This part hangs a 1.5 kW servo motor on its machine and holds the front bearing. Stations run rearward from the mounting face; (x, y) are measured from the shaft's axis, seen from the rear with y up.

- Machine: 130 mm square face, pilot 110 h7, 6 mm high; four M8 bolts on 145 mm at 45°, with 16 mm washers behind.
- Bearing: 52 × 15 mm, from 5.5 to 20.5.
- Front cover: 92.5 mm across, back at 1.0, a 51.94 mm nose down to the bearing, an O-ring of 1.5 mm cord, four M4 screws on 80 mm at 45°.
- Housing: starts at 16.5, mouth about 120.05 mm, 9 mm deep, with an O-ring of 1.5 mm cord in its edge that seals on this part's spigot. Four M5 screws at (35, 57.5) and its quarter turns, tips at 7. A 3 mm dowel at (-38.3, 54) stands out 5 mm.
- Inside: potted coils start at 14, within radius 57; the rotor starts at 24.

Loads: 1,050 N radial, 460 N axial, 21.5 N m. Coolant spray. 30,000 a year.

Bearing, pilot and housing must share one axis, and most of the volume between them carries little. At 30,000 a year I die-cast it in A380 with a cored back, then turn face, pilot and bearing seat in one holding.

The floor behind the cover is 3.8 mm thick, stiffened by eight ribs that run from the bearing's hub to the rim. A groove cores the 8 mm thick pilot ring, which would otherwise be solid.

At each corner a 16 mm boss, 12.5 mm high, stands free of the wall so that its washer lies flat. The web round it is 6.5 mm.

The rear room is bored to radius 58.3, which clears the coils by 1.3 mm. The cover's screw bosses end at 12.9, 1.1 mm ahead of them. The spigot is 120.06 mm and 6 mm long, and fills the stretched mouth without play. M5 threads 11 mm deep take 9.5 mm of screw. The dowel hole is 3.2 mm, so it sets the angle and leaves centring to the spigot.

The model, in CadQuery:

```python
"""Flange."""

from math import atan2, cos, degrees, dist, radians, sin, tan
import cadquery as cq

FRAME, FRAME_R, FLANGE_T, FLANGE_DRAFT = 130, 13, 12.5, 1.5
BOLT_CIRCLE, BOLT_HOLE = 145, 9
BOLT_BOSS_D, BOLT_ROOM_D = 16, 19.4  # for ISO 7089 M8 washers
PILOT_D, PILOT_H, PILOT_CHAMFER = 110, 6, 0.8
RECESS_D = 94
HALF = FRAME / 2
STOCK = 0.6  # on faces that are machined
LEAD_IN = 0.4
REBATE_W = 1.2
REBATE_L = 2.1
CORE_DRAFT, BLEND = 3, 1.5
DRILL_POINT = 140
PITCH = {3: 0.5, 4: 0.7, 5: 0.8, 6: 1}
SCALLOP_AT, SCALLOP_R, LOBE_R = 42.5, 11, 3
TIE_XY, TAIL_CORE_XY, SPARE_XY, DOWEL_XY = (35, 57.5), (28, 59.6), (-32.5, 58.3), (-38.3, 54)
DOWEL_D = 3
DOWEL_SLIP = 3.2
DOWEL_HOLE_L = 5.5
HOUSING_AT = 16.5
TIE_THREAD = 11
TAIL_CORE_D = 3
SPARE_CORE_D = 5.5
FRONT_ROOM_R = 58.3
FRONT_MOUTH_D, STRETCH = 120, 0.06
COVER_SEAT = 1
COVER_CIRCLE = 80
COVER_THREAD = 8.7
FRONT_BEARING = (25, 52, 15)
FRONT_BEARING_AT = 5.5
COLLAR_AT = FRONT_BEARING_AT + FRONT_BEARING[2]
NIP, SEAT_PLAY = 0.2, 0.004


def slope(height, angle):
    return height * tan(radians(angle))


def polar(radius, angle):
    return radius * cos(radians(angle)), radius * sin(radians(angle))


def pinwheel(x, y):
    return [(x, y), (-y, x), (-x, -y), (y, -x)]


def corners(circle):
    return pinwheel(*polar(circle / 2, 45))


TIES, SPARE_LOBES = pinwheel(*TIE_XY), pinwheel(*SPARE_XY)


def outline(points):
    """A sketch through (x, y) or (x, y, corner radius)."""
    flat = [p[:2] for p in points]
    sketch = cq.Sketch().polygon([*flat, flat[0]])
    for x, y, radius in (p for p in points if len(p) > 2):
        sketch = sketch.reset().vertices(cq.selectors.NearestToPointSelector((x, y, 0))).fillet(radius)
    return sketch.reset()


def turned(points):
    """A half section through (radius, z), revolved about z."""
    return cq.Workplane("XZ").placeSketch(outline(points)).revolve(360, (0, 0, 0), (0, 1, 0))


def taper(d, start, end, draft=CORE_DRAFT):
    """A boss or core pin, d across at its free end and wider toward its start."""
    way = cq.Vector(0, 0, 1 if end > start else -1)
    length = abs(end - start)
    return cq.Workplane(obj=cq.Solid.makeCone(d / 2 + slope(length, draft), d / 2, length, cq.Vector(0, 0, start), way))


def tap_depths(size, thread):
    """Core drill and depth to its point, for a blind thread of that length."""
    drill = size - PITCH[size]
    return drill, thread + 2 * PITCH[size] + slope(drill / 2, 90 - DRILL_POINT / 2)


def drilled(d, depth):
    """A blind hole from z = 0 down to its point."""
    rim = slope(d / 2, 90 - DRILL_POINT / 2) - depth
    return turned([(0, 0), (d / 2, 0), (d / 2, rim), (0, -depth)])


def tapped(size, thread):
    """A blind thread from z = 0 down."""
    return drilled(*tap_depths(size, thread)).union(cq.Workplane("XY").circle(size / 2).extrude(-thread))


def on(z, points, tool, way=1):
    """The tool at places on the face at z, which looks to the rear (1) or to the front (-1)."""
    if way < 0:
        tool = tool.rotate((0, 0, 0), (1, 0, 0), 180)
    shape = tool.val()
    return cq.Workplane("XY").pushPoints([(x, y, z) for x, y in points]).eachpoint(lambda at: shape.moved(at))


def seal_mouth(r, z, way):
    """The mouth of a bore of radius r in the face at z, with its O-ring rebate; way is the bore's direction."""
    wide = r + REBATE_W
    return [(wide + 0.3, z), (wide, z + way * 0.3), (wide, z + way * REBATE_L), (r + 0.3, z + way * REBATE_L), (r, z + way * (REBATE_L + 0.3))]


def spigot(d, root, end):
    """A spigot from its end to its root."""
    r, way = d / 2, 1 if root > end else -1
    return [(r - LEAD_IN, end), (r, end + way * LEAD_IN), (r, root)]


def body_section():
    points = []
    for a, b, notch in zip(pinwheel(HALF, -SCALLOP_AT), pinwheel(HALF, SCALLOP_AT), pinwheel(SCALLOP_AT, SCALLOP_AT)):
        points += [(*a, LOBE_R), (*b, LOBE_R), (*notch, SCALLOP_R)]
    return outline(points)


def ribs(r0, r1, root, top, width=2.5):
    """Eight radial ribs, narrowest at their top."""
    foot = width / 2 + slope(abs(top - root), CORE_DRAFT)
    rib = (
        cq.Workplane("YZ", origin=(r0, 0, 0))
        .polyline([(-foot, root), (foot, root), (width / 2, top), (-width / 2, top)])
        .close()
        .extrude(r1 - r0)
        .val()
    )
    return cq.Workplane("XY").polarArray(0, 0, 360, 8).eachpoint(lambda at: rib.moved(at))


FLANGE_FLOOR, FLANGE_RIB_END, FLANGE_BOSS_END, FLANGE_END = 5, 12, 12.9, 22.5
FLANGE_HUB_R, FLANGE_HUB_END, SHOULDER_BORE, FLANGE_GROOVE_W, FLANGE_GROOVE_FLOOR, LOBE_CORE_FLOOR = 30, 23, 45.6, 2.4, -2, 4
EAR_WEB, PIN_CORE_FLOOR, CORNER_CORE_XY, WALL_CORE_XY, WALL_CORE_W = 6.5, 6.5, (37.5, 51.9), (19, 61), 3.4
FIXED_R, FLANGE_SEAT = (FRONT_BEARING[1] + SEAT_PLAY) / 2, COVER_SEAT + NIP
FLANGE_FACE = [(FRAME * 0.7, 0), (PILOT_D / 2 - 0.01, 0), (PILOT_D / 2 - 0.01, PILOT_CHAMFER - PILOT_H), (PILOT_D / 2 - PILOT_CHAMFER, -PILOT_H)]
FLANGE_BORE = [(RECESS_D / 2 + LEAD_IN, -PILOT_H), (RECESS_D / 2, LEAD_IN - PILOT_H), (RECESS_D / 2, FLANGE_SEAT),
               *seal_mouth(FIXED_R, FLANGE_SEAT, 1), (FIXED_R, COLLAR_AT), (SHOULDER_BORE / 2 - 1, COLLAR_AT)]
FLANGE_BACK = [(FRONT_ROOM_R - 2, FLANGE_END), *spigot(FRONT_MOUTH_D + STRETCH, HOUSING_AT, FLANGE_END), (FRAME * 0.62, HOUSING_AT)]
FLANGE_ROOM = [(FRONT_ROOM_R + 0.3, FLANGE_END), (FRONT_ROOM_R, FLANGE_END - 0.3), (FRONT_ROOM_R, FLANGE_BOSS_END + 0.6), (FRONT_ROOM_R - 1.5, FLANGE_BOSS_END)]


def flange_casting():
    end, face, seat, shoulder = FLANGE_END + STOCK, HOUSING_AT + STOCK, FLANGE_SEAT - STOCK, COLLAR_AT - STOCK
    pilot, recess, collar, groove = PILOT_D / 2 + STOCK, RECESS_D / 2 - STOCK, FRONT_MOUTH_D / 2 + STOCK, (PILOT_D + RECESS_D) / 4
    front = cq.Workplane("XY", origin=(0, 0, -STOCK))
    flange = front.rect(FRAME + 10, FRAME + 10).extrude(EAR_WEB + STOCK)
    body = cq.Workplane("XY", origin=(0, 0, -STOCK)).placeSketch(body_section()).extrude(face + STOCK, taper=FLANGE_DRAFT)
    flange = flange.union(body)
    # each bolt's boss stands free of the wall, so that its washer lies flat
    flange = flange.cut(on(0, corners(BOLT_CIRCLE), taper(BOLT_ROOM_D, face, EAR_WEB, FLANGE_DRAFT)))
    flange = flange.union(on(0, corners(BOLT_CIRCLE), taper(BOLT_BOSS_D, 0, FLANGE_T, FLANGE_DRAFT)))
    frame = cq.Sketch().rect(FRAME, FRAME).vertices().fillet(FRAME_R).reset()
    flange = flange.intersect(
        cq.Workplane("XY", origin=(0, 0, -STOCK)).placeSketch(frame).extrude(face + STOCK, taper=FLANGE_DRAFT)
    )
    # Pilot in front, spigot behind
    flange = flange.union(turned([
        (0, -PILOT_H), (pilot - 0.2, -PILOT_H), (pilot, -STOCK, 0.8), (pilot + 2, -STOCK), (collar + 1.5, face),
        (collar, face, 0.8), (collar - 0.2, end), (0, end)]))
    # Recess and bearing seat
    flange = flange.cut(turned([
        (0, -PILOT_H), (recess + 0.2, -PILOT_H), (recess - 0.2, seat, 0.8), (FIXED_R - 0.3, seat), (FIXED_R - 1.1, shoulder, 0.8),
        (SHOULDER_BORE / 2, shoulder), (SHOULDER_BORE / 2 - 0.2, FLANGE_HUB_END), (0, FLANGE_HUB_END)]))
    # The room round the bearing's hub, with a groove that cores the pilot
    half, lean = FLANGE_GROOVE_W / 2, slope(FLANGE_FLOOR - FLANGE_GROOVE_FLOOR, CORE_DRAFT + 1)
    flange = flange.cut(turned([
        (0, FLANGE_HUB_END), (FLANGE_HUB_R - 0.4, FLANGE_HUB_END, 1), (FLANGE_HUB_R + 0.4, FLANGE_FLOOR, BLEND),
        (groove - half - lean, FLANGE_FLOOR, 1), (groove - half, FLANGE_GROOVE_FLOOR, 1), (groove + half, FLANGE_GROOVE_FLOOR, 1),
        (groove + half + lean, FLANGE_FLOOR, 1), (FRONT_ROOM_R - 1.1, FLANGE_FLOOR, BLEND), (FRONT_ROOM_R - 0.3, end), (0, end)]))
    # Ribs, and bosses for the cover's screws
    flange = flange.union(ribs(FLANGE_HUB_R - 2, FRONT_ROOM_R + 1, FLANGE_FLOOR - 1, FLANGE_RIB_END, 3))
    flange = flange.union(ribs(groove - 3, groove + 3, FLANGE_GROOVE_FLOOR - 1, FLANGE_RIB_END, 3))
    flange = flange.union(on(0, corners(COVER_CIRCLE), taper(8.5, FLANGE_FLOOR - 1, FLANGE_BOSS_END)))
    # Cored lobes and holes
    flange = flange.cut(on(0, SPARE_LOBES, taper(SPARE_CORE_D, face, LOBE_CORE_FLOOR)))
    for side, near in ((1, TAIL_CORE_XY), (-1, SPARE_XY)):
        for a, b in zip(pinwheel(side * WALL_CORE_XY[0], WALL_CORE_XY[1]), pinwheel(*near)):
            flange = flange.cut(
                cq.Workplane("XY", origin=((a[0] + b[0]) / 2, (a[1] + b[1]) / 2, face))
                .slot2D(dist(a, b) + WALL_CORE_W, WALL_CORE_W, degrees(atan2(b[1] - a[1], b[0] - a[0])))
                .extrude(PIN_CORE_FLOOR - face, taper=2)
            )
    flange = flange.cut(on(0, TIES + pinwheel(*CORNER_CORE_XY), taper(TAIL_CORE_D, face, PIN_CORE_FLOOR, 2)))
    flange = flange.cut(on(0, pinwheel(*DOWEL_XY), taper(DOWEL_D - 0.5, face, PIN_CORE_FLOOR, 1.5)))
    return flange.cut(on(0, corners(BOLT_CIRCLE), taper(BOLT_HOLE - 1.4, FLANGE_T, -STOCK, 2)))


result = (
    flange_casting()
    .cut(turned([*FLANGE_FACE, (FLANGE_FACE[-1][0], -9), (FLANGE_FACE[0][0], -9)]))
    .cut(turned([(0, -PILOT_H), *FLANGE_BORE, (0, COLLAR_AT)]))
    .cut(turned([*FLANGE_BACK, (FLANGE_BACK[-1][0], 30), (FLANGE_BACK[0][0], 30)]))
    .cut(turned([*FLANGE_ROOM, (FLANGE_ROOM[-1][0], FLANGE_END)]))
    .cut(cq.Workplane("XY").pushPoints(corners(BOLT_CIRCLE)).circle(BOLT_HOLE / 2).extrude(1.5 * FLANGE_T, both=True))
    .cut(on(FLANGE_SEAT, corners(COVER_CIRCLE), tapped(4, COVER_THREAD), -1))
    .cut(on(HOUSING_AT, TIES, tapped(5, TIE_THREAD)))
    .cut(on(HOUSING_AT, [DOWEL_XY], drilled(DOWEL_SLIP, DOWEL_HOLE_L + 1)))
)
```
